Design the shaft of a 20 kN crimping press. Each turn, at 97 rpm, moves the ram 30 mm down and up through a one-piece link.

Positions in mm, rearward from the main bearing's front face:

- Link, bore 25: −36 to −14
- Ram's back: −13; the frame's bore behind it is 82 wide
- Main bearing 40 × 80 × 23: from 0; its inner ring is 52.8 across
- Lip seal on 40: 77 to 84
- Worm wheel, bore 35, key 10 × 8 × 56: 89 to 149
- Spacer, bore 25.2: to 164
- Bearing 25 × 52 × 15: to 179
- Sleeve, bore 25: to 207
- Switch flag, bore 25, M4 set screw: to 217
- Nut M20 × 1.5: to 227, clamping everything from the wheel back
- Removable guard: inside face at 246

The 20 kN acts at the link's middle. Torque peaks at an estimated 125 N m. Setters turn the shaft from behind with a spanner. 120 a year.

Because the link is in one piece, the crankpin overhangs at the front and the link slides on. The pin stands 15 mm off the axis for the 30 mm stroke.

Its root is the weakest section. The link's middle is 13 mm from the web, so 20,000 × 13 = 260 N m acts on the 24.35 mm undercut: 183 MPa. The main journal sees 20,000 × 36.5 mm on 40 mm, 116 MPa. Both suit 42CrMo4.

The web is a plain 60 mm disc, turned with the shaft. It just holds the pin's 27.8 mm root, which needs 57.8 mm. A 48 mm collar, 1 mm wide, bears on the main bearing's inner ring and keeps the web off the outer one.

Behind the main journal the seats step down from 40 to 35, 25 and 20 mm, so everything behind the web slides on from the rear. The wheel stops at the 40 mm shoulder. Two flats 15 mm apart on the tail take the spanner.

The lip seal has to pass the 40 mm shoulder too, and a sharp edge there would cut the lip. So this edge has a smooth bevel 1.5 mm high and 4 mm long, from 85 to 89: it ends 1 mm short of the seal, and leaves the wheel 1 mm of shoulder all round.

The shaft is turned on both axes; pin, main journal and the lip seal's track are induction-hardened and ground, the track by plunging, so that no spiral carries oil past the lip.

The model, in build123d:

```python
"""Crankshaft, along z, which runs rearward: the main bearing's front face is at z = 31. The pin stands off toward +x."""

import math
from build123d import *

PLAY = 0.05
TIGHT = 0.008
RAM_STROKE = 30
X, Y, Z = Vector(1, 0, 0), Vector(0, 1, 0), Vector(0, 0, 1)


def span(size):
    """From and to; a single number is a width about the middle."""
    return (-size / 2, size / 2) if isinstance(size, (int, float)) else tuple(sorted(size))


def both(value, middle=0):
    return middle - value, middle + value


def lift(axis, u, v, w):
    """The point of a sketch across an axis: (y, z) across X, (x, z) across Y, (x, y) across Z."""
    return Vector(w, u, v) if axis is X else Vector(u, w, v) if axis is Y else Vector(u, v, w)


def rect(u, v, radius=0):
    (u0, u1), (v0, v1) = span(u), span(v)
    return [(u0, v0, radius), (u1, v0, radius), (u1, v1, radius), (u0, v1, radius)]


def rounded_edges(corners, radii, closed=True):
    """Lines through the corners, with a tangent arc at each that has a radius."""
    edges, ends = [], []
    for k, (p, radius) in enumerate(zip(corners, radii)):
        if not radius:
            ends.append((p, p, None))
            continue
        m, n = (corners[k - 1] - p).normalized(), (corners[(k + 1) % len(corners)] - p).normalized()
        half = math.acos(m.dot(n)) / 2
        leg, crown = radius / math.tan(half), p + (m + n).normalized() * (radius / math.sin(half) - radius)
        ends.append((p + m * leg, p + n * leg, crown))
    for (start, end, crown), following in zip(ends, ends[1:] + ends[:1] * closed):
        if crown is not None:
            edges.append(Edge.make_three_point_arc(start, crown, end))
        if (following[0] - end).length > 1e-5:
            edges.append(Edge.make_line(end, following[0]))
    return edges


def sketch(axis, outline, level):
    """A face across an axis, from corners (u, v) or (u, v, radius)."""
    return Face(Wire(rounded_edges([lift(axis, *p[:2], level) for p in outline], [p[2] if len(p) > 2 else 0 for p in outline])))


def pad(axis, outline, length, mode=Mode.ADD):
    start, end = span(length)
    extrude(sketch(axis, outline, start), end - start, dir=axis, mode=mode)


def pocket(axis, outline, length):
    pad(axis, outline, length, Mode.SUBTRACT)


def block(x, y, z, mode=Mode.ADD):
    (x0, x1), (y0, y1), (z0, z1) = span(x), span(y), span(z)
    with Locations((x0, y0, z0)):
        Box(x1 - x0, y1 - y0, z1 - z0, align=Align.MIN, mode=mode)


def notch(x, y, z):
    block(x, y, z, Mode.SUBTRACT)


def turn(profile, axis=Z, centre=(0, 0), mode=Mode.ADD):
    """Revolves corners (diameter, position along the axis[, radius])."""
    corners = [lift(axis, centre[0] + p[0] / 2, centre[1], p[1]) for p in profile]
    face = Face(Wire(rounded_edges(corners, [p[2] if len(p) > 2 else 0 for p in profile])))
    revolve(face, Axis(lift(axis, *centre, 0), axis), mode=mode)


def stepped(start, *steps, hole=0, edge=0):
    """Profile of a shaft or bush from (diameter, end[, radius at that end]) steps; edge chamfers both ends."""
    corners, at = [], start
    for diameter, end, *radius in steps:
        corners += [(diameter, at), (diameter, end, *radius)]
        at = end
    if edge:
        way, (first, _), (last, _) = math.copysign(edge, at - start), corners[0], corners[-1]
        corners = [(first - 2 * edge, start), (first, start + way), *corners[1:-1], (last, at - way), (last - 2 * edge, at)]
    return [(hole, start), *corners, (hole, at)]


UNDERCUT, WIDE_UNDERCUT = (1, 0.2, 2.5), (1.6, 0.3, 4)  # radius, depth, width


def undercut(profile, d, shoulder, form):
    """A shaft's profile, with the rounded groove in which the wheel runs out where the seat d meets its shoulder."""
    k = profile.index((d, shoulder))
    side = 1 if profile[k + 1][0] == d else -1
    radius, depth, width = form
    way, floor, ramp = math.copysign(1, profile[k + side][1] - shoulder), d - 2 * depth, depth / math.tan(math.radians(15))
    groove = [(floor, shoulder, radius), (floor, shoulder + way * (width - ramp)), (d, shoulder + way * width)]
    return profile[:k] + groove[::side] + profile[k + 1:]


def relief(d, pitch):
    """Diameter and width of the groove in which a thread runs out."""
    return round(d - 1.5 * pitch, 1), 2 * pitch


def stud(d, tip, shoulder, pitch):
    """Steps of a thread from its tip, with the relief before its shoulder."""
    neck, width = relief(d, pitch)
    return (d, shoulder + math.copysign(width, tip - shoulder)), (neck, shoulder)


BEARINGS = {"608": (8, 22, 7), "6001": (12, 28, 8), "6006": (30, 55, 13), "6205": (25, 52, 15), "22208": (40, 80, 23)}
FRAME_Y = (18, 225)
THROW = RAM_STROKE / 2
CRANK_PIN = 25
LINK_Y = (-5, 17)
FRONT_BEARING_Y = 31
REAR_BEARING_Y = 195
WHEEL_Y = (120, 180)
FLAG_Y = (238, 248)
CRANK_NUT = 20
CRANK_END = (262, 274)
KEY = (10, 8, 56)
JOURNAL, MAIN_SEAT, MAIN_WIDTH = BEARINGS["22208"]
WHEEL_SEAT = 35
KEYWAY_DEPTHS = (5, 3.3)
KEY_Y = sum(WHEEL_Y) / 2
SEAL_BEVEL = (1.5, 4)  # height, length; smooth, as the lip seal passes over it
CRANK_SEATS = [(25 - PLAY, REAR_BEARING_Y + 15), (25 + TIGHT, WHEEL_Y[1] - 1), (WHEEL_SEAT + TIGHT, WHEEL_Y[0]),
               (JOURNAL - PLAY, FRONT_BEARING_Y + MAIN_WIDTH + 1), (JOURNAL + 2 * TIGHT, FRONT_BEARING_Y)]  # from the rear: diameter, end
CRANK_WEB, CRANK_SHOULDER, KEYWAY_FLOOR, FLAG_FLAT, CRANK_FLATS = (60, FRAME_Y[0] + 1), FLAG_Y[1] - 1, WHEEL_SEAT / 2 - KEYWAY_DEPTHS[0], 12, 15


def crank_profile(seats):
    return stepped(CRANK_END[1], (18, CRANK_END[0]), *stud(CRANK_NUT, CRANK_END[0], CRANK_SHOULDER, 1.5), *seats, (JOURNAL + 8, FRONT_BEARING_Y - 1, 1), CRANK_WEB, edge=1)  # M20 x 1.5


def bevelled(profile, d, shoulder, height, length):
    """A shaft's profile from the rear, with a bevel where the seat d ends at its rear shoulder."""
    k = profile.index((d, shoulder))
    return profile[:k] + [(d - 2 * height, shoulder), (d, shoulder - length)] + profile[k + 1:]


(width, _, length), web = KEY, CRANK_WEB[1]
pin = stepped(LINK_Y[0], (CRANK_PIN - PLAY, web), (CRANK_PIN + 2.8, web + 3), edge=1)
with BuildPart() as part:
    turn(bevelled(undercut(crank_profile(CRANK_SEATS), *CRANK_SEATS[-1], UNDERCUT), JOURNAL - PLAY, WHEEL_Y[0], *SEAL_BEVEL))
    for side in (1, -1):
        notch(20, (side * CRANK_FLATS / 2, side * 10), CRANK_END)  # to turn it by hand
    turn(undercut(pin, CRANK_PIN - PLAY, web, WIDE_UNDERCUT), Z, (THROW, 0))
    pocket(X, rect(width - 2 * TIGHT, both(length / 2, KEY_Y), width / 2 - TIGHT), (KEYWAY_FLOOR, WHEEL_SEAT))
    notch((-13, -FLAG_FLAT), 12, FLAG_Y)

result = part.part
```
